- Design the body of a driven wheel for a 600 kg warehouse cart. It carries a bonded polyurethane tread, 200 mm outside, 15 mm thick and 50 mm wide.
- Datum: the gearbox's output flange face, outboard positive. The tread runs from -33 to +17 mm.
- The output flange is 80 mm across. It has a 40 mm pilot standing out 10 mm, six M8 threads 14.5 mm deep on a 62 mm circle, and a 6 mm dowel on the same circle, midway between two threads.
- The gearbox's nose, 100 mm across, reaches from inboard to -6 mm and must sit inside the wheel.
- Radial load: 720 N normally, 3.9 kN over a hump. Torque: 43 N m rated, 120 N m peak.
- Kerbs, floor joints and careless users.
- 200 a year.

The gearbox must nest in the wheel, so the hub is a cup: a rim 170 mm outside and 8 mm thick, with its web set toward the outboard side. The 154 mm bore leaves 27 mm round the gearbox's nose.

The web is 12 mm thick and lies straight on the output flange. That covers the 10 mm pilot, and an M8 x 25 screw then enters 13 of the 14.5 mm of thread. The web's middle is only 14 mm from the tread's, so even 3.9 kN bends it with just 55 N m.

The 40 mm bore centres the wheel. Six 9 mm holes take the screws; at peak torque each sees 120/(6 x 0.031) = 645 N. A 6.2 mm hole takes the dowel.

Ductile iron stands knocks that would crack grey iron. A sand casting needs only a pattern, which suits 200 a year, and saves turning a deep cup out of solid. Tread seat, bore and faces are then turned.

The part in FreeCAD (millimetres):

```python
"""Wheel hub. z points outboard from the tread's inboard edge; the output flange's face, the brief's datum, is at z = 33."""

import math
import FreeCAD as App
import Part
from FreeCAD import Vector

CLEAR = {3: 3.4, 4: 4.5, 5: 5.5, 6: 6.6, 8: 9, 10: 11, 12: 13.5}  # ISO 273 medium


def circle_of(count, d, start=0):
    return [(d / 2 * math.cos(a), d / 2 * math.sin(a)) for a in (math.radians(start + 360 * k / count) for k in range(count))]


WHEEL_D, WHEEL_W, TRACK, TREAD_T = 200, 50, 520, 15
HUB_D, HUB_RIM_T, HUB_WEB_T, HUB_PILOT = WHEEL_D - 2 * TREAD_T, 8, 12, 40
WHEEL_SCREWS, WHEEL_DOWEL, DOWEL_HOLE = circle_of(6, 62), circle_of(1, 62, 30), 6.2
OUTPUT_Y = 268


def rods(places, d, length):
    return [Part.makeCylinder(d / 2, length, Vector(x, y, 0)) for x, y in places]


def ring(bore, outside, z0, z1):
    base = Vector(0, 0, z0)
    return Part.makeCylinder(outside / 2, z1 - z0, base).cut(Part.makeCylinder(bore / 2, z1 - z0, base))


def circles(shape, d):
    """The shape's circular edges of diameter d."""
    return [e for e in shape.Edges if isinstance(e.Curve, Part.Circle) and abs(e.Curve.Radius - d / 2) < 1e-6]


HUB_WEB_Z = OUTPUT_Y - (TRACK - WHEEL_W) / 2
HUB_BORE = HUB_D - 2 * HUB_RIM_T

hub = ring(HUB_BORE, HUB_D, 0, WHEEL_W)
hub = hub.makeChamfer(1, circles(hub, HUB_BORE))
web = ring(HUB_PILOT, HUB_BORE, HUB_WEB_Z, HUB_WEB_Z + HUB_WEB_T)  # H7 on the gearbox's pilot
web = web.makeChamfer(1, [e for e in circles(web, HUB_PILOT) if abs(e.CenterOfMass.z - HUB_WEB_Z) < 1e-6])
hub = hub.fuse(web).removeSplitter()
hub = hub.cut(rods(WHEEL_SCREWS, CLEAR[8], WHEEL_W))
hub = hub.cut(rods(WHEEL_DOWEL, DOWEL_HOLE, WHEEL_W))

result = hub
Part.show(result)
```
